Base of an indoor plug-in telecom controller, 50,000 a year. In mm from the panel's lower front middle (x right, y back, z up), it slides on rails (tops z 3.3, x ±48.7 outward), meets the panel at y 6 and its 7.2-wide barbs at x −36.3 and 36.6, y 14–17.6, clears the panel's equally wide hooks (x −36.3 and 29.3, above z 37.9, back to y 10.6), and takes M3 screws for a main board (underside z 4.3; x/y −40/24, 18/24, ±40/100, ±40/188), display board (front y 10; x/z −44.4/10.4, 3.7/10.4, 3.7/31) and 104-wide cover (sides z 11, y 39/113/187; roof z 40.5, x/y −15/13.5, 39.7/13.5; roof z 20.5 behind y 31.5). Its front passes a display 39×17.5 (x/z −22.3/28.2), jack 16.4×25.4 (36.6/18.6), USB 13.8×6.4 (18.2/9.4), four 2.5 plungers (z 10.4, pitch 9.6 about x −22.3) and three 2.0 light pipes (x −47.1, z 20.6/25.6/30.6); a 2.5 pin at y/z 5.2/9.2 loads its right wall with up to 120 N, a bracket spot-welded inside that wall (y 18.4–30, z 12.7–23.7) holds the pin's inner end, and the pin's lever passes the front below z 15 and dips to the rail before y 18.

Everything hangs on this piece, so it is one stamping of 1 mm galvanised steel from a progressive die, which 50,000 a year pays for. The floor drops 3 mm between two joggled ledges: the ledges ride on the rails, and the drop makes room under the main board. The front folds up at y 6 into a wall with the openings for display, sockets, plungers and light pipes. Its top folds back as a flange under the cover, with two drawn collars that give the roof screws 2.1 mm of thread.

The side walls are tall in front and end at z 15.2 behind the step. A 6 x 6 ear on the right wall reaches forward to hold the pivot pin, countersunk so that the head lies flush. The right ledge is cut back to y 18 for the lever. Holes of 4.2 take clinched standoffs, which give the boards their threads. An M3 clinch standoff needs 6 from its centre to an edge, so the relief at the front wall's lower left corner ends at z 4.2, which is 6.3 from the standoff at x/z −44.4/10.4 and 0.9 above the rail; ended at z 5.7, like the side wall's, it would leave only 4.8. Inside bend radii are 0.8, with reliefs at the corners.

The model, in FreeCAD:

```python
"""Tray."""

import FreeCAD as App
import Part
from FreeCAD import Vector
from math import radians, sin, tan

T, BEND_R, CORNER_R, RELIEF = 1.0, 0.8, 0.5, 0.6
BEND = BEND_R + T  # what a square bend takes from an outside size
CASE_W, CASE_BOTTOM, CASE_TOP, LOW_TOP = 104, 0.3, 40.5, 20.5
STEP_Y = 31.5
COVER_END = 204
WALL_END = 197
FLOOR_END = 194
LEDGE_X, LEDGE_ANGLE, RAIL_Z, SHOULDER = 46.2, 60, 3.3, 38  # joggled edges that ride on the bay's rails
SEAM = 5.3
WING_Y = 19
BEAM_END = 20  # top flange of the tray's front wall
TAIL_ROOM = 18  # notch in the right ledge for the handle's tooth
TOP_SCREWS = [(-15, 13.5), (39.7, 13.5)]
SIDE_SCREW_Z, SIDE_SCREW_YS = 11, (39, 113, 187)
M3 = 3
CSK_D = 5.5
CSK_HOLE = 4.1
COLLAR_H = 1.1
STANDOFF_D = 4.2
STANDOFF_H = 4
CLINCH_EDGE = 6
SIDE = CASE_W / 2
FLAT_X = LEDGE_X - (BEND_R + T / 2) * tan(radians(LEDGE_ANGLE / 2))
FLOOR = CASE_BOTTOM + T
PANEL_H = 41.5
PANEL_D = 6
PLAY = 0.2
STACK = 0.3
WINDOW_AT = (-22.3, 28.2)
KEY_PITCH = 9.6
KEY_Z = 10.4
KEYS = [(WINDOW_AT[0] + (i - 1.5) * KEY_PITCH, KEY_Z) for i in range(4)]
LAMP_X = -47.1
LAMP_Z = 30.6
LAMP_PITCH = 5
LAMPS = [(LAMP_X, LAMP_Z - i * LAMP_PITCH) for i in range(3)]
PIPE_D = 2
LUG_W = 7.2
HOOK_XS, HOOK_Y, HOOK_L = (-36.3, 29.3), 8.3, 2.3
SNAP_XS = (-36.3, 36.6)
SNAP_Y = 14
SNAP_L = 3.6
TAIL_TOP = 15
PIVOT = (5.2, 9.2)
PIN_D = 2.5
PIN_HEAD = 4
EAR_R = 3
PCB_T = 1.6
BOARD_Z = CASE_BOTTOM + STANDOFF_H
BOARD_TOP = BOARD_Z + PCB_T
BOARD_SCREWS = [(-40, 24), (18, 24)] + [(x, y) for y in (100, FLOOR_END - CLINCH_EDGE) for x in (-40, 40)]
DISPLAY_XS = (-50.4, 8)
DISPLAY_SCREWS = [(DISPLAY_XS[0] + CLINCH_EDGE, KEY_Z), (3.7, KEY_Z), (3.7, 31)]
LCD = (39, 17.5, 6)
SWITCH_HOLE = 3.5
JACK_X = 36.6
JACK = (16.4, 27, 25.4)
JACK_ROOM = 0.4
JACK_Z = BOARD_TOP + JACK[2] / 2
USB_X = 18.2
USB_Z = 9.4
USB_SHELL = (13.1, 5.72)
USB_MOUTH = (13.8, 6.4)
USB_ROOM = 0.75


def front(y):
    """The plane at depth y, seen from the front."""
    return App.Placement(Vector(0, y, 0), App.Rotation(Vector(1, 0, 0), 90))


def side(x):
    """The plane at x, seen from the right, with y across and z up."""
    return App.Placement(Vector(x, 0, 0), App.Rotation(Vector(1, 1, 1), 120))


def level(z):
    """The plane at height z, seen from above."""
    return App.Placement(Vector(0, 0, z), App.Rotation())


def extruded(face, plane, depth):
    """Lay a flat face on the plane and extrude it along the plane's normal."""
    solid = face.extrude(Vector(0, 0, depth))
    solid.Placement = plane
    return solid


def both_sides(half):
    return [(-x, z) for x, z in reversed(half)] + half


def rounded(corners):
    """A flat face from its corners, each a point and a radius."""
    points = [p for p, r in corners]
    bends = []
    for (p, r), last, following in zip(corners, points[-1:] + points[:-1], points[1:] + points[:1]):
        if not r:
            bends.append((p, p, p))
            continue
        a, b = (last - p).normalize(), (following - p).normalize()
        half = a.getAngle(b) / 2
        middle = (a + b).normalize() * (r / sin(half) - r)
        bends.append((p + a * (r / tan(half)), p + middle, p + b * (r / tan(half))))
    edges = []
    for (p, r), bend, following in zip(corners, bends, bends[1:] + bends[:1]):
        if r:
            edges.append(Part.Arc(*bend).toShape())
        edges.append(Part.LineSegment(bend[2], following[0]).toShape())
    return Part.Face(Part.Wire(edges))


def bent(middle, thickness=T, r=BEND_R):
    """The section of a sheet that is bent at the corners of its middle line."""
    points = [Vector(*p) for p in middle]
    ways = [(b - a).normalize() for a, b in zip(points, points[1:])]
    ways = [ways[0]] + ways + [ways[-1]]
    left, right = [], []
    for p, a, b in zip(points, ways, ways[1:]):
        across = Vector(-a.y - b.y, a.x + b.x, 0) * (thickness / 2 / (1 + a.dot(b)))
        turn = a.cross(b).z
        inside, outside = (r, r + thickness) if abs(turn) > 1e-9 else (0, 0)
        left.append((p + across, inside if turn > 0 else outside))
        right.append((p - across, outside if turn > 0 else inside))
    return rounded(left + right[::-1])


def outline(corners, r=CORNER_R):
    """A punch's outline, with round corners."""
    return rounded([(Vector(*p), r) for p in corners])


def window(x0, x1, y0, y1, r=CORNER_R):
    return outline([(x0, y0), (x1, y0), (x1, y1), (x0, y1)], r)


def punch(sheet, plane, depth, outlines):
    """Cut the outlines out of the sheet, from the plane to the depth."""
    for shape in outlines:
        sheet = sheet.cut(extruded(shape, plane, depth))
    return sheet


def countersink(sheet, at, way, hole_d, head_d):
    """Cut a hole with a 90 degree countersink through the sheet."""
    sheet = sheet.cut(Part.makeCylinder(hole_d / 2, T, at, way))
    return sheet.cut(Part.makeCone(head_d / 2, 0, head_d / 2, at, way))


def ledge(z, edge_z):
    """Middle line from a flat at height z over the joggled edge to the side wall."""
    return [(LEDGE_X, z), (LEDGE_X + abs(edge_z - z) / tan(radians(LEDGE_ANGLE)), edge_z), (SIDE - T / 2, edge_z)]


wall_foot, lip = RAIL_Z + BEND, PANEL_D + BEND
inner, beam = SIDE - T - 2 * PLAY, CASE_TOP - T
jack_left, jack_right = JACK_X - JACK[0] / 2 - JACK_ROOM, JACK_X + JACK[0] / 2 + JACK_ROOM
lcd_left, lcd_right = WINDOW_AT[0] - LCD[0] / 2 - 0.4, WINDOW_AT[0] + LCD[0] / 2 + 0.4
usb_w, usb_h = USB_SHELL[0] + 2 * USB_ROOM, USB_MOUTH[1] + 2 * USB_ROOM

# front wall with its top flange
wall = extruded(
    bent([(lip + 1, FLOOR - T / 2), (PANEL_D + T / 2, FLOOR - T / 2), (PANEL_D + T / 2, beam - T / 2), (BEAM_END, beam - T / 2)]),
    side(-inner),
    2 * inner,
)
wall = punch(wall, front(lip + 1), PANEL_D, [
    window(-SIDE, RELIEF - FLAT_X, -1, DISPLAY_SCREWS[0][1] - CLINCH_EDGE - PLAY),  # ends low, to leave the standoff its edge distance
    window(jack_left, jack_right, -1, JACK_Z + JACK[2] / 2 + JACK_ROOM),
    window(JACK_X, SIDE, -1, TAIL_TOP + 1),
    window(lcd_left, lcd_right, WINDOW_AT[1] - LCD[1] / 2 - 0.4, PANEL_H),
    window(USB_X - usb_w / 2, USB_X + usb_w / 2, USB_Z - usb_h / 2, USB_Z + usb_h / 2),
])
for places, radius in [(KEYS, SWITCH_HOLE / 2), (LAMPS, PIPE_D / 2 + PLAY), (DISPLAY_SCREWS, STANDOFF_D / 2)]:
    for x, z in places:
        wall = wall.cut(Part.makeCylinder(radius, PANEL_D, Vector(x, lip + 1, z), Vector(0, -1, 0)))
wall = punch(
    wall,
    level(SHOULDER - T - PLAY),
    5,
    [window(FLAT_X, SIDE, 0, BEAM_END + 1), window(-SIDE, -FLAT_X, 0, BEAM_END + 1)]
    + [window(x - LUG_W / 2 - 0.5, x + LUG_W / 2 + 0.5, 0, HOOK_Y + HOOK_L + 1) for x in HOOK_XS],
)

tray = extruded(
    bent(both_sides(ledge(FLOOR - T / 2, RAIL_Z + T / 2) + [(SIDE - T / 2, SHOULDER)])),
    front(WALL_END),
    WALL_END - PANEL_D,
)
# side walls: tall in front, low behind
tray = tray.common(extruded(
    outline([(PANEL_D, 0), (WALL_END, 0), (WALL_END, LOW_TOP - SEAM), (STEP_Y + BEND_R, LOW_TOP - SEAM), (STEP_Y + BEND_R, SHOULDER - SEAM),
             (WING_Y - PLAY, SHOULDER - SEAM), (WING_Y - PLAY, SHOULDER), (PANEL_D, SHOULDER)]),
    side(-SIDE),
    CASE_W,
))
tray = punch(tray, level(0), wall_foot + RELIEF, [
    window(-SIDE - 1, SIDE + 1, 0, lip + 1, 0),
    window(FLAT_X - RELIEF, SIDE + 1, 0, TAIL_ROOM),
    window(BEND + 1 - SIDE, SIDE - BEND - 1, FLOOR_END, COVER_END),
])
tray = tray.fuse(wall)

# the pivot's ear, inside the panel
tray = tray.fuse(extruded(
    window(PIVOT[0] - EAR_R, PIVOT[0] + EAR_R, PIVOT[1] - EAR_R, PIVOT[1] + EAR_R),
    side(SIDE - T),
    T,
))
tray = countersink(tray, Vector(SIDE, *PIVOT), Vector(-1, 0, 0), PIN_D + PLAY, PIN_HEAD)

# for the panel's snaps and the board's standoffs
tray = punch(
    tray,
    level(0),
    BOARD_Z + 0.4,
    [window(x - LUG_W / 2 - PLAY, x + LUG_W / 2 + PLAY, SNAP_Y - PLAY, SNAP_Y + SNAP_L + STACK) for x in SNAP_XS]
    + [window(SNAP_XS[0] - LUG_W / 2 - 0.5, SNAP_XS[0] + LUG_W / 2 + 0.5, 0, lip + 0.6)],
)
for x, y in BOARD_SCREWS:
    tray = tray.cut(Part.makeCylinder(STANDOFF_D / 2, BOARD_Z + 0.4, Vector(x, y, 0)))

for y in SIDE_SCREW_YS:
    tray = countersink(tray, Vector(SIDE, y, SIDE_SCREW_Z), Vector(-1, 0, 0), CSK_HOLE, CSK_D)
    tray = countersink(tray, Vector(-SIDE, y, SIDE_SCREW_Z), Vector(1, 0, 0), CSK_HOLE, CSK_D)

for x, y in TOP_SCREWS:
    foot = Vector(x, y, beam - T - COLLAR_H)
    tray = tray.fuse(Part.makeCylinder((M3 + T) / 2, COLLAR_H, foot))
    tray = tray.cut(Part.makeCylinder(M3 / 2, COLLAR_H + T, foot))

result = tray.removeSplitter()
Part.show(result)
```
